Four thrusters on a small underwater robot need a right-handed propeller. It is driven directly and runs both ways in sea water.

Axial sizes are from the outer end face of the motor's bell.

- Thrust 36 N at 3,000 rpm, for no more than 0.36 N m.
- The bell is 36 in diameter and 27 long. Its end has two M3 threads, 5.8 deep, at radius 9. Two 4 mm flood holes lie at the same radius, a quarter turn away, and must stay open.
- It turns in a duct with a 78 mm throat.
- Fixed struts begin 28 along the bell. Beyond the end face a way 78 across is free for 30 mm, and one 43 across farther on; it must come off that way.
- Yearly need: 120.

Thrust in a 78 mm throat sets the size: 76 mm, with 1 mm at the tips. With pitch equal to diameter and an assumed thrust coefficient of 0.42, 0.42 × 1025 × 50² × 0.076⁴ gives 36 N. A tank test must confirm it.

It is printed in PA12 powder, which makes the twisted blades and the hollow hub in one piece without a mould.

The three blades have a lens section, equal on both faces, because they work in both directions. They thin from about 3.2 at the hub to 1.9 at the tip, with 0.9 edges. One blade's 12 N, acting 10 mm out from the hub, bends its root with about 5 MPa.

The hub is a cup, 41 outside and 36.4 inside, that covers 26 of the bell and stays 2 clear of the struts. Its rounded tip reaches 26 past the end face. Two counterbored holes leave 5 mm under the M3 heads, and two 4 mm holes continue the flood holes.

The part in CadQuery (millimetres):

```python
"""Right-hand propeller. Three blades of constant pitch on a hub that covers the motor's bell; hand 1 is right-handed.

The axis is z. The bell's outer end face is z = -16, and the hub's tip points to -z.
"""

import math
import cadquery as cq

SIDES = (-1, 1)
CLEAR = {3: 3.4, 4: 4.5, 5: 5.5, 8: 9, 10: 10.2}  # clearance holes
FLOOD_D = 4  # holes that continue the bell's flood holes, to let the air out and the sea in
BELL_D = 36
BELL_Z = (-16, 11)
BELL_SCREW_R = 9
PROP_D, PROP_PITCH, HUB_D, HUB_Z, HUB_PLAY, SPINNER_TIP, PROP_SCREW_Z = 76, 76, 41, 10, 0.4, -42, -21
BLADE = [(15, 22, 3.6), (23, 28, 3), (31, 33, 2.4), (39, 34, 1.8)]  # radius, chord, thickness
BLADE_Z, BLADE_EDGE = -1, 0.9
HEAD_ROOM = 6.4  # counterbore for an M3 cap screw
hand = 1

sections = []
for r, chord, thick in BLADE:
    slope = hand * math.atan(PROP_PITCH / (2 * math.pi * r))
    plane = cq.Plane(origin=(r, 0, BLADE_Z), xDir=(0, math.cos(slope), math.sin(slope)), normal=(1, 0, 0))
    section = (  # a lens, so that it works both ways
        cq.Workplane(plane)
        .moveTo(-chord / 2, BLADE_EDGE / 2)
        .threePointArc((0, thick / 2), (chord / 2, BLADE_EDGE / 2))
        .lineTo(chord / 2, -BLADE_EDGE / 2)
        .threePointArc((0, -thick / 2), (-chord / 2, -BLADE_EDGE / 2))
        .close()
    )
    sections.append(section.val())
blade = cq.Workplane(obj=cq.Solid.makeLoft(sections)).intersect(
    cq.Workplane("XY").circle(PROP_D / 2).extrude(PROP_D / 2, both=True)
)

propeller = (
    cq.Workplane("XZ")
    .moveTo(HUB_D / 2, BELL_Z[0])
    .spline(
        [(HUB_D / 3, SPINNER_TIP + HUB_D / 5), (0, SPINNER_TIP)],
        tangents=[(0, -1), (-1, 0)],
        includeCurrent=True,
    )
    .lineTo(0, HUB_Z)
    .lineTo(HUB_D / 2, HUB_Z)
    .close()
    .revolve(360, (0, 0, 0), (0, 1, 0))
)
for angle in (60, 180, 300):
    propeller = propeller.union(blade.rotate((0, 0, 0), (0, 0, 1), angle))
propeller = propeller.cut(
    cq.Workplane("XY", origin=(0, 0, BELL_Z[0])).circle((BELL_D + HUB_PLAY) / 2).extrude(PROP_D)
)

tip = cq.Plane(origin=(0, 0, SPINNER_TIP), xDir=(1, 0, 0), normal=(0, 0, -1))
propeller = (
    propeller.copyWorkplane(cq.Workplane(tip))
    .pushPoints([(0, s * BELL_SCREW_R) for s in SIDES])
    .cboreHole(CLEAR[3], HEAD_ROOM, PROP_SCREW_Z - SPINNER_TIP)
)
propeller = (
    propeller.copyWorkplane(cq.Workplane(tip))
    .pushPoints([(s * BELL_SCREW_R, 0) for s in SIDES])  # in line with the bell's flood holes
    .hole(FLOOD_D)
)

result = propeller
```
